A motor's power leads come out of its side, but the customer's plug arrives from the rear. This housing turns the leads through the corner. Origin: centre of its foot; x to the rear, z outward.

- Below: a 75 mm square plate, M4 threads at x ±30, y ±30, cable opening x −22 to 29 by 42 mm wide. Sealed by a flat gasket.
- Socket: 47 mm square flange facing the rear, centred at z = 27.5, face at x = 35, four M3 screws on a 39 mm square; its body, 28.2 mm across, reaches up to 10 mm in.
- Four leads of 4.5 mm and two thin ones loop inside at a bend radius of 14 mm or more. Their contacts are crimped outside, then latched into the socket from behind, so the interior must open wide and close again with a sealed cover.
- Height limit z = 65.
- Plug handling loads, IP65, 120 °C.
- 2,000 a year.

A thin-walled box with openings on three sides suits pressure die casting in A380. The three joint faces are then milled, because gaskets need them flat.

The top and front are cut off by one face leaning at 42°. Opened there, the elbow gives straight access to the back of the socket and room to draw the leads out for crimping; a lid on top alone would leave the front wall in the way. Two M3 threads at y ±24.5 take the cover, in ribs that thicken the side walls.

One core forms the inside from the foot to the slanted opening, and draws straight out through the foot. Only the round throat to the socket, 29 mm at its face, needs a slide.

The foot is 70 mm square and 5.5 mm thick. The body is 58 mm wide, with walls of 3 to 4 mm; the roof of the neck to the socket is 2.5 mm. The socket plate rises to z = 51, within the limit, and a ledge below gives the socket's lower screws enough metal.

The model, in CadQuery:

```python
"""Elbow."""

import math
import cadquery as cq

DRAFT = 2
DIE_STOCK = 0.5
DIE_DRAFT = 1
PITCH = {3: 0.5, 4: 0.7, 5: 0.8, 8: 1.25, 10: 1.5}
TAP_DRILL = {3: 2.5, 4: 3.3, 5: 4.2, 8: 6.8, 10: 8.5}
CLEARANCE = {3: 3.4, 4: 4.5, 5: 5.5, 8: 9}
FOOT = 70
FOOT_T = 5.5
FOOT_SCREW = 30
FOOT_SCREWS = [(x, y) for x in (-FOOT_SCREW, FOOT_SCREW) for y in (-FOOT_SCREW, FOOT_SCREW)]
ELBOW_L, ELBOW_W, ELBOW_H, ELBOW_WALL = 48, 58, 51, 3.5
SPLIT_ANGLE, SPLIT_H, SPLIT_L = 42, 31, 68  # lean of the cover's face, its height over the middle of the foot, its length
COVER_SCREW_Y = 24.5
COVER_THREAD_L, SOCKET_THREAD_L = 6.5, 6
THROAT_W, THROAT_D, NECK_H, SLIDE_L = 39, 29, 45, 40
SOCKET = 47
SOCKET_X = 35
SOCKET_H = 27.5
SOCKET_PLATE_T = 4
SOCKET_PITCH = 39


def lean(height, angle=DRAFT):
    """How far a drafted wall moves over this height."""
    return height * math.tan(math.radians(angle))


def tapped(size, length):
    """A blind tapped hole below z = 0: the thread, and the drilled hole under it."""
    r, depth = TAP_DRILL[size] / 2, length + 2 * PITCH[size]
    return (
        cq.Workplane("XZ")
        .polyline([(0, 0), (size / 2, 0), (size / 2, -length), (r, -length), (r, -depth), (0, -depth - lean(r, 20))])
        .close()
        .revolve(360, (0, 0), (0, 1))
    )


def tapped_holes(plane, points, size, length):
    """Tapped holes at these points of a plane."""
    hole = tapped(size, length).val()
    return cq.Workplane(plane).pushPoints(points).eachpoint(lambda loc: hole.moved(loc), True)


SPLIT = cq.Plane(
    origin=(0, 0, SPLIT_H),
    xDir=(math.cos(math.radians(SPLIT_ANGLE)), 0, math.sin(math.radians(SPLIT_ANGLE))),
    normal=(-math.sin(math.radians(SPLIT_ANGLE)), 0, math.cos(math.radians(SPLIT_ANGLE))),
)  # on the elbow
SOCKET_FACE = cq.Plane(origin=(SOCKET_X, 0, SOCKET_H), xDir=(0, 0, -1), normal=(1, 0, 0))  # on the elbow


def square_of(pitch):
    return [(x * pitch / 2, y * pitch / 2) for x, y in ((1, 1), (-1, 1), (-1, -1), (1, -1))]


def rounded(length, width, radius):
    """A rectangle with rounded corners."""
    return cq.Sketch().rect(length, width).vertices().fillet(radius)


def drafted(sketch, origin, height, angle=DRAFT):
    """A sketch raised from its origin, with draft."""
    return cq.Workplane("XY", origin=origin).placeSketch(sketch).extrude(height, taper=angle)


def elbow_room():
    """The space that the core leaves: the body, with a rib for each cover screw, and the neck."""
    floor = -DIE_STOCK
    room = drafted(rounded(ELBOW_L - 2 * ELBOW_WALL + 2, ELBOW_W - 2 * ELBOW_WALL, 4), (0, 0, floor), ELBOW_H + 5, 1.5)
    for y in (COVER_SCREW_Y + 2.7, -COVER_SCREW_Y - 2.7):
        room = room.cut(drafted(rounded(9.5, 11, 2), (2.5, y, floor), ELBOW_H + 5, -1.5))
    neck = drafted(
        rounded(20, THROAT_W - 4, 4), (SOCKET_X - SOCKET_PLATE_T - 10, 0, floor), NECK_H - 2.5 + DIE_STOCK, 1.5
    )
    return room.union(neck)


def throat():
    """The bore to the socket, which a slide forms."""
    mouth = cq.Plane(origin=(SOCKET_X + SLIDE_L, 0, SOCKET_H), xDir=(0, 0, -1), normal=(-1, 0, 0))
    return (
        cq.Workplane(mouth)
        .circle(THROAT_D / 2 + lean(SLIDE_L, 3))
        .extrude(SLIDE_L + SOCKET_PLATE_T + 2, taper=3)
    )


def elbow_blank():
    """The outside of the casting. The die parts under the foot."""
    plate, stock = SOCKET_X - SOCKET_PLATE_T, DIE_STOCK + lean(ELBOW_H, DIE_DRAFT)
    above_split = cq.Workplane(SPLIT).workplane(offset=DIE_STOCK).rect(200, 200).extrude(100)
    blank = drafted(rounded(ELBOW_L + 1, ELBOW_W, 2.5), (0, 0, FOOT_T), ELBOW_H - FOOT_T, DIE_DRAFT).cut(above_split)
    blank = blank.union(
        drafted(rounded(FOOT + stock + 0.4, FOOT, 5), (stock / 2 + 0.2, 0, -DIE_STOCK), FOOT_T + DIE_STOCK)
    )
    plate_l = SOCKET_PLATE_T + stock
    blank = blank.union(
        drafted(rounded(plate_l, SOCKET + 1.5, 1.5), (plate + plate_l / 2, 0, FOOT_T), ELBOW_H - FOOT_T, DIE_DRAFT)
    )
    neck_l = plate - ELBOW_L / 2 + 4
    for width, height in ((THROAT_W + 1.5, NECK_H), (SOCKET - 2, 12)):  # the neck, and a ledge that takes the socket's lower screws
        blank = blank.union(
            drafted(
                cq.Sketch().rect(neck_l, width),
                (ELBOW_L / 2 - 2 + neck_l / 2, 0, FOOT_T),
                height - FOOT_T,
                DIE_DRAFT,
            )
        )
    return blank


def elbow_casting():
    return elbow_blank().cut(elbow_room()).cut(throat())


# The three gasket faces are milled
elbow = elbow_casting().intersect(
    cq.Workplane("XY", origin=(SOCKET_X - 2 * FOOT, 0, 0)).box(
        2 * FOOT, 2 * FOOT, 2 * FOOT, centered=(False, True, False)
    )
)
elbow = elbow.cut(cq.Workplane(SPLIT).rect(SPLIT_L, 80).extrude(3))

elbow = elbow.cut(tapped_holes(SPLIT, [(0, COVER_SCREW_Y), (0, -COVER_SCREW_Y)], 3, COVER_THREAD_L))
elbow = elbow.cut(
    cq.Workplane("XY", origin=(0, 0, FOOT_T))
    .pushPoints(FOOT_SCREWS)
    .circle(CLEARANCE[4] / 2)
    .extrude(-(FOOT_T + 1))
)
elbow = elbow.cut(tapped_holes(SOCKET_FACE, square_of(SOCKET_PITCH), 3, SOCKET_THREAD_L))

result = elbow
```
